A rail cart for 2 t loads needs a lengthwise member over the wheels on each side, 40 a year. From the member's middle, wheel centres lie 785 mm fore and aft. Each wheel box meets its underside with two 12 mm plates, 350 mm long, whose inner faces stand 50 mm either side of the centreline. End beams face each other 1,900 mm apart; cross members meet its inner side and short outer members its outer side at 190 and 560 mm fore and aft. All these are 100 mm tall and carry a flat deck. The worst bending load is 10.9 kN at midspan between the wheels, in a dry, dusty hall.

The member has to bend little and give the wheel boxes a broad seat. Rectangular tube in S235 does both, welds readily, and needs only two square saw cuts at 1,900 mm.

The height of 100 mm follows from the frame. The wheel box is 124 mm wide over its plates, so a width of 150 keeps both plates on the flat of the underside, which is 130 mm wide between the corner radii.

With a 5 mm wall the section modulus is about 76,500 mm³. The moment is 10.9 kN × 1,570 mm / 4 = 4.3 kN m, which gives about 56 MPa. Midspan sags about 1 mm. The closed section also resists the twist from load entering on its outer side. It has no holes: everything that meets it is welded, and it is painted with the frame.

CAD program (FreeCAD, mm):

```python
"""Main beam. It runs along z from one end at z = 0, so its middle is at z = 950; y is up."""

import FreeCAD as App
import Part
from FreeCAD import Vector

LENGTH = 2000
BEAM_H = 100
BEAM = (50, BEAM_H, 4, 6)  # hollow section: width, height, wall, corner
MAIN_BEAM = (150, BEAM_H, 5, 10)  # over the wheel boxes


def rounded_bar(w, h, corner, length):
    bar = Part.makeBox(w, h, length, Vector(-w / 2, -h / 2, 0))
    corners = [
        e for e in bar.Edges
        if abs(e.CenterOfMass.z - length / 2) < 1e-3
    ]
    return bar.makeFillet(corner, corners)


def box_section(w, h, wall, corner, length):
    outer = rounded_bar(w, h, corner, length)
    inner = rounded_bar(w - 2 * wall, h - 2 * wall, corner - wall, length)
    return outer.cut(inner)


MAIN_BEAM_L = LENGTH - 2 * BEAM[0]
section = MAIN_BEAM
length = MAIN_BEAM_L

result = box_section(*section, length)
Part.show(result)
```
